- Holds the ring of a motor's angle sensor after it has been turned to its electrical zero.
- Datum: the sensor's rear face, on the motor axis. The ring is 26.5 mm outside and 15 mm inside.
- The plate round it lies 2.5 mm deeper and has two M2.5 threads, 16.3 mm either side of the axis.
- The shaft's end, with an M5 nut 8 mm across flats, stands 3.5 mm proud of the datum and turns at up to 20,000 rpm.
- The sensor's connector is 10 mm wide and lies 8 to 12.5 mm from the axis, square to the line of the threads. With its plug it stands 7.5 mm high.
- With the screws slackened, the sensor must turn 25 degrees either way.
- The surrounding room is 39 mm across. Dry and warm; 1,500 a year.

The spinning nut sits where a simple bar would go, so this bar bridges it. It is milled from 6061 flat bar, 38 × 10 × 7.5 mm with round ends that clear the room's wall.

A relief 16 mm long and 4.5 mm deep clears the shaft's end by 1 mm. The two feet press on the sensor ring from 8 mm off the axis outward.

The 10 mm width comes from the adjustment. The connector's inner corner, 9.5 mm from the axis, meets the bar's edge only after about 26 degrees.

The bridge is 3 mm thick. At 0.3 Nm each M2.5 screw pulls about 600 N, 3 mm outside the ring's edge: 600 × 3.05 / 15 = 122 MPa in bending, under half of the alloy's yield. The 2.7 mm holes are plain, since the sensor turns and the clamp stays put.

CAD program (FreeCAD, mm):

```python
"""Resolver clamp. z = 0 is the bar's outer face; the feet, at z = 7.5, lie on the sensor's rear face."""

import FreeCAD as App
import Part
from FreeCAD import Vector

M25_CLEARANCE = 2.7
CLAMP_LONG = 38
CLAMP_WIDE = 10
CLAMP_THICK = 7.5
CLAMP_SPAN = 16
CLAMP_RELIEF = 4.5
CLAMP_SCREWS = [(0, side * 16.3) for side in (1, -1)]


def clamp_outline():
    r = CLAMP_WIDE / 2
    y = CLAMP_LONG / 2 - r
    edges = [
        Part.LineSegment(Vector(r, -y, 0), Vector(r, y, 0)).toShape(),
        Part.Arc(Vector(r, y, 0), Vector(0, y + r, 0), Vector(-r, y, 0)).toShape(),
        Part.LineSegment(Vector(-r, y, 0), Vector(-r, -y, 0)).toShape(),
        Part.Arc(Vector(-r, -y, 0), Vector(0, -y - r, 0), Vector(r, -y, 0)).toShape(),
    ]
    return Part.Face(Part.Wire(edges))


clamp = clamp_outline().extrude(Vector(0, 0, CLAMP_THICK))
relief = Part.makeBox(
    2 * CLAMP_WIDE,
    CLAMP_SPAN,
    CLAMP_RELIEF,
    Vector(-CLAMP_WIDE, -CLAMP_SPAN / 2, CLAMP_THICK - CLAMP_RELIEF),
)
clamp = clamp.cut(relief)
for x, y in CLAMP_SCREWS:
    clamp = clamp.cut(Part.makeCylinder(M25_CLEARANCE / 2, CLAMP_THICK + 2, Vector(x, y, -1)))

result = clamp
Part.show(result)
```
